Three corners of a small robot need a post to hold its two decks 50 mm apart, face to face. That makes 60 posts a year.

Each deck has a 3.4 mm hole on the post's axis for an M3 screw. The lower screw reaches 5 mm into the post and is seldom undone. The upper one reaches 8.5 mm and comes out at every repair. A circuit board's edge stands 6.5 mm from the axis and must not be touched.

When the robot is lifted by its top the posts are pulled; let one of them carry the full 56 N of a hard snatch. Dry rooms, no heat to speak of.

The post must survive repeated screwing more than it must carry load. Threads cut in plastic would wear, so each end takes a 5 mm long brass insert, melted into a 4 mm hole.

The post is 8.5 mm in diameter. That leaves 2.25 mm of wall round the insert and 2.25 mm to the board's edge. A 3.4 mm bore runs on to 9.5 mm from each end, 1 mm past the tip of the longer screw.

It is printed solid in PETG, standing upright, which keeps it round. The pull then acts across the layers, but 56 N over the 44 mm² round an insert is only 1.3 MPa. Both ends have a 0.5 mm chamfer.

CAD program (build123d, mm):

```python
"""Pillar."""

from build123d import *

STANDING = (Align.CENTER, Align.CENTER, Align.MIN)
M3_CLEAR = 3.4
INSERT_D, INSERT_L = 4, 5  # brass heat-set inserts
LEAD_IN = 0.4
BED_CHAMFER = 0.5
PILLAR_D, PILLAR_L = 8.5, 50
PILLAR_HOLE_DEEP = 9.5


def pillar_holes():
    """The seat for an insert in each end of a pillar, and room for the screw's tip."""
    with BuildPart() as holes:
        with Locations(Location(), Location((0, 0, PILLAR_L), (180, 0, 0))):
            Cone(INSERT_D / 2 + LEAD_IN, INSERT_D / 2, LEAD_IN, align=STANDING)
            Cylinder(INSERT_D / 2, INSERT_L + 1, align=STANDING)
            Cylinder(M3_CLEAR / 2, PILLAR_HOLE_DEEP, align=STANDING)
    return holes.part


with BuildPart() as pillar:
    Cylinder(PILLAR_D / 2, PILLAR_L, align=STANDING)
    chamfer(pillar.edges().filter_by(GeomType.CIRCLE), BED_CHAMFER)
    add(pillar_holes(), mode=Mode.SUBTRACT)

result = pillar.part
```
